Two upright plates run the length of a pallet robot's welded chassis and tie everything together. Design one. x is from the drive axle, rear positive; z from the floor.

- Floor plate top at 34.8, 4.8 thick; top plate underside at 302.5.
- A cross tube, 76.2 across, passes at x -315, z 125 and brings 4.5 kN.
- A gearbox 110 across passes at x 0, z 100 and can rise 17.
- Cross bulkheads 4.8 thick at x ±365; an outer shelf, underside at 218; a battery tray, top at 180, x -363 to 20.
- Hatch hinge pins, M8 x 1, at x ±628, z 56. The hatches' inner faces are at ±637; as they open, their lower edges swing in under the pins.
- An electronics tray 200 long comes out sideways at x 253, below z 200.
- Outside, all 4.8 thick: castor gussets at x 436 and 544, z 138 to 218; the side hatches' hinge arms at x ±365, z 40 to 84.
- Inside, cross bars 4.8 thick, 14 wide at their ends, at x -535, -474, 138 and 474, undersides at z 174.7, 283, 93 and 218.
- The end hatches' latches, in line with this plate, reach in to x ±562 at z 195.
- Charging pads in the floor, at x -232, are reached by hand through this plate.
- Bending at x 0: 0.9 kN m.
- Cables run along it.
- 800 a year, indoors.

Everything meets this plate at right angles, so a flat laser-cut sheet with slots and tabs does the locating, and the chassis needs little jigging before welding. I use S355, 4.76 thick, powder coated with the weldment.

The gearbox needs a big opening: 136 wide, open at the bottom and up to z 175, which leaves 3 mm over the gearbox at its highest. The plate above it is still 127 deep. Less the cable-tie slots there, its section modulus is about 10.3 cm³, so 0.9 kN m gives some 87 MPa, even without help from the top plate.

The tube goes through a 76.6 hole. Tabs enter floor and top plate, and slots take bulkheads, shelf, tray, gussets, hinge arms and cross bars. At each end a slim nose carries the hinge thread, cut away below for the hatch's lip, and ends 1 mm short of the hatch. A notch above it clears the latch. A window from x 150 to 356 lets the tray out. Rows of small slots form bridges for cable ties, and the edges are broken to protect the cables.

The part in build123d (millimetres):

```python
"""Long wall."""

import math
from collections import namedtuple
from functools import cache
from build123d import *

BOTH = (1, -1)
PLATE = 4.76
PITCH = {3: 0.5, 4: 0.7, 5: 0.8, 6: 1, 8: 1.25, 10: 1.5, 12: 1.75}  # ISO coarse threads
DECK_Z, DECK_T, TOP_T = 320, 9.53, 7.94
TOP_Z = DECK_Z - DECK_T - TOP_T  # underside of the chassis' top plate
WALL = 3
END_Y = 640
BROW_Z = 215
LATCH_Z = 195
KEEPER_DEPTH = 66
HINGE_Z = 56
HINGE_DEPTH = 12
CLEARANCE = 30
FLOOR_Z = CLEARANCE + PLATE
WALL_END = END_Y - KEEPER_DEPTH - PLATE
BULKHEAD_Y = 363
SHELF_Z = BROW_Z + WALL
HAND_WINDOWS = [(150, 356, 62, 200), (-230, -100, 62, 160)]  # behind the side hatches: drive tray and lift controller come out through one, the other leads to the pads
TAB, TAB_PLAY = 30, 0.4
WALL_TABS, BULKHEAD_TABS, SHELF_TABS, TRAY_TABS = (-500, -260, 160, 500), (110, 255), (-245, 245), (-310, -110)
HINGE_R = 8
TIE_PITCH, LANE_PITCH = 140, 12
LANE_YS = [k * TIE_PITCH for k in range(-4, 5)]
TRUNK_Z, TRUNK_YS = 243, LANE_YS[2:-2]  # four cable lanes along each wall, tied at five places
RISER_Z, RISERS = 175, {398: 2, 481: 3, 457: 1}  # up each wall
LACING_Y = 474
LACING_W = 14
PIVOT_Y = -315
PIVOT_Z = 125
TUBE_D = 76.2
CASTOR_Y = 490
CASTOR_PAD = (90, 104)
BATTERY_Z = 180
BARS = {"rear": (LACING_Y, SHELF_Z), "front": (-LACING_Y, 283), "drives": (138, 93), "runner": (-535, BATTERY_Z - PLATE - 0.5)}
CUT = Mode.SUBTRACT
UP, DOWN = (0, 0, 1), (0, 0, -1)
Bore = namedtuple("Bore", "kind at way d depth blind sink pitch", defaults=(0, 0, 0))


def drilled(d, spots, t, kind="drill", sink=0):
    """Holes down through a plate that lies on z = 0."""
    return [Bore(kind, (x, y, t), DOWN, d, t, sink=sink) for x, y in spots]


def tapped(d, spots, t, pitch=0):
    return [hole._replace(pitch=pitch) for hole in drilled(d, spots, t, "tap")]


def tan(angle):
    return math.tan(math.radians(angle))


def rect(x0, x1, y0, y1, r=0):
    (x0, x1), (y0, y1) = sorted((x0, x1)), sorted((y0, y1))
    return [(x0, y0, r), (x1, y0, r), (x1, y1, r), (x0, y1, r)]


def oblong(w, h, r=0, x=0, y=0):
    return rect(x - w / 2, x + w / 2, y - h / 2, y + h / 2, r)


def outline(corners):
    """A sketch through corners (x, y) or (x, y, radius)."""
    turn = sum(a[0] * b[1] - a[1] * b[0] for a, b in zip(corners, corners[1:] + corners[:1]))
    with BuildSketch(mode=Mode.PRIVATE) as sketch:
        Polygon(*[c[:2] for c in corners[::1 if turn > 0 else -1]], align=None)
        for x, y, r in (c for c in corners if len(c) > 2 and c[2]):
            fillet(sketch.vertices().sort_by_distance((x, y, 0))[0], r)
    return sketch.sketch


def discs(d, spots=((0, 0),)):
    with BuildSketch(mode=Mode.PRIVATE) as sketch:
        with Locations(*spots):
            Circle(d / 2)
    return sketch.sketch


def prism(shape, start, end, plane=Plane.XY, mode=Mode.ADD, taper=0):
    """Extrudes a sketch, or a list of corners, between two heights over a plane; a taper narrows it toward the end."""
    faces = (plane.offset(start) * (outline(shape) if isinstance(shape, list) else shape)).faces()
    way = plane.z_dir * (1 if end > start else -1)
    extrude([f if f.normal_at().dot(way) > 0 else -f for f in faces], abs(end - start), taper=taper, mode=mode)


def bore(holes):
    """Cuts machined holes; threads are plain, at the major diameter."""
    tools = []
    for h in holes:
        wall = [(h.sink, 0), (h.d, (h.sink - h.d) / 2)] if h.sink else [(h.d, 0)]
        wall += [(h.d, h.depth)]
        if h.blind:
            core = {"tap": h.d - (h.pitch or PITCH.get(h.d, 0)), "ream": h.d - 0.5, "drill": h.d}[h.kind]
            wall += [(core, h.depth), (core, h.blind)] * (h.kind != "drill") + [(0, h.blind + core / 2 / tan(59))]
        else:
            wall += [(0, h.depth)]
        section = Plane.XZ * outline([(0, 0)] + [(d / 2, z) for d, z in wall])
        tools.append(Plane(h.at, z_dir=h.way) * Solid.revolve(section.face(), 360, Axis.Z))
    if tools:
        add(tools, mode=CUT)


def plate(corners, t, windows=(), rounds=(), holes=()):
    """A flat piece on z = 0: outline, cut windows, cut round holes (d, x, y), machined holes."""
    with BuildPart() as piece:
        prism(corners, 0, t)
        cuts = [outline(w) for w in windows] + [discs(d, [(x, y)]) for d, x, y in rounds]
        if cuts:
            extrude([c.face() for c in cuts], t, dir=UP, mode=CUT)
        bore(holes)
    return piece.part


def slot(x, y, along, across):
    return oblong(along + TAB_PLAY, across + TAB_PLAY, 0, x, y)


def tie_bridge(x, y, upright=False, lanes=1, way=1):
    """A row of slots; a cable tie goes round each bridge between two."""
    offsets = [way * (k - 0.5) * LANE_PITCH for k in range(lanes + 1)]
    return [oblong(5, 10, 0, x + by, y) if upright else oblong(10, 5, 0, x, y + by) for by in offsets]


def tabs(middles, base, tip):
    """Corners of tabs along an edge that runs toward +x."""
    return [c for m in middles for c in ((m - TAB / 2, base), (m - TAB / 2, tip), (m + TAB / 2, tip), (m + TAB / 2, base))]


def hinge_nose(root, pin):
    """Its neck is cut away below for the lip of the open hatch."""
    low, high, tip = HINGE_Z - HINGE_R, HINGE_Z + HINGE_R, pin + HINGE_R
    return [(root, HINGE_Z - 3, 4), (pin - 9, HINGE_Z - 3, 2), (pin - 6, low, 3), (tip, low, HINGE_R - 0.1), (tip, high, HINGE_R - 0.1), (root, high, 4)]


WALL_HOLES = tapped(8, [(s * (END_Y - HINGE_DEPTH), HINGE_Z) for s in BOTH], PLATE, pitch=1)
GUSSET_YS = [CASTOR_Y + s * (CASTOR_PAD[1] + PLATE) / 2 for s in BOTH]
GUSSET_TAB_Z, END_HINGE_TIE, PILLAR_TIE = 175, (545, 62), (469, 270)


@cache
def make_long_wall():
    """x runs along the robot, y up."""
    end = [(WALL_END, FLOOR_Z), *hinge_nose(WALL_END, END_Y - HINGE_DEPTH), (WALL_END, LATCH_Z - 12), (WALL_END - 12, LATCH_Z - 12, 3),
           (WALL_END - 12, LATCH_Z + 17, 3), (WALL_END, LATCH_Z + 17), (WALL_END, TOP_Z)]
    motor_way = [(-68, FLOOR_Z), (-68, 175, 30), (68, 175, 30), (68, FLOOR_Z)]
    corners = (tabs(WALL_TABS[:2], FLOOR_Z, CLEARANCE + 0.5) + motor_way + tabs(WALL_TABS[2:], FLOOR_Z, CLEARANCE + 0.5) + end
               + tabs(WALL_TABS[::3], TOP_Z, TOP_Z + 6)[::-1] + [(-y, *rest) for y, *rest in end[::-1]])
    windows = [rect(s * y, s * (y + 66), SHELF_Z, 290, 10) for s in BOTH for y in (386, 486)] + [rect(*w, 20) for w in HAND_WINDOWS]
    windows += [slot(s * (BULKHEAD_Y + PLATE / 2), z, PLATE, TAB) for s in BOTH for z in (*BULKHEAD_TABS, HINGE_Z + 6)]
    windows += [slot(y, SHELF_Z + PLATE / 2, TAB, PLATE) for y in SHELF_TABS] + [slot(y, BATTERY_Z - PLATE / 2, TAB, PLATE) for y in TRAY_TABS]
    windows += [slot(y, GUSSET_TAB_Z, PLATE, TAB) for y in GUSSET_YS] + [slot(y, z + PLATE / 2, LACING_W, PLATE) for y, z in BARS.values()]
    windows += [w for y in TRUNK_YS for w in tie_bridge(y, TRUNK_Z, lanes=4)] + tie_bridge(*PILLAR_TIE)
    for s in BOTH:
        windows += tie_bridge(s * END_HINGE_TIE[0], END_HINGE_TIE[1])
        windows += [w for y, lanes in RISERS.items() for w in tie_bridge(s * y, RISER_Z, True, lanes, s)]
    return plate(corners, PLATE, windows, [(TUBE_D + 0.4, PIVOT_Y, PIVOT_Z)], WALL_HOLES)


result = make_long_wall()
```
